- Purpose: keep hair and fine dust out of a ball bearing at the end of a brush roller.
- Datum: the inner face of the end plate, on the roller's axis.
- The bearing, 22 mm across, lies flush in that face; the seat's edge is chamfered out to 23 mm.
- A steel neck of 11.5 mm turns on the axis at 1,500 rpm. It ends at a 30 mm flange, 4 mm from the plate.
- The seal stays with the plate. The neck goes through it once, when its shaft is pressed into the bearing.
- Dry dust, some damp. No load.
- 400 a year.

The bearing has its own seals; what kills it is hair winding up against them. A soft ring that touches the neck is enough, and felt tolerates 0.9 m/s dry and holds dust in its fibres. A rubber lip seal would cost more and add drag.

I stamp it from 3 mm felt. The bore is 11 mm, a quarter of a millimetre tight all round, which still lets the neck through at assembly. The outside is 30 mm, the same as the flange, so a ring 3.5 mm wide remains outside the bearing's chamfer for glue. With 3 mm of the 4 mm gap filled, the flange turns 1 mm clear and does not rub the seal's face.

The part in CadQuery (millimetres):

```python
"""Felt seal."""

import cadquery as cq

ROLLER_D = 30

outer = ROLLER_D
bore = 11
length = 3

result = cq.Workplane("XY").circle(outer / 2).circle(bore / 2).extrude(length)
```
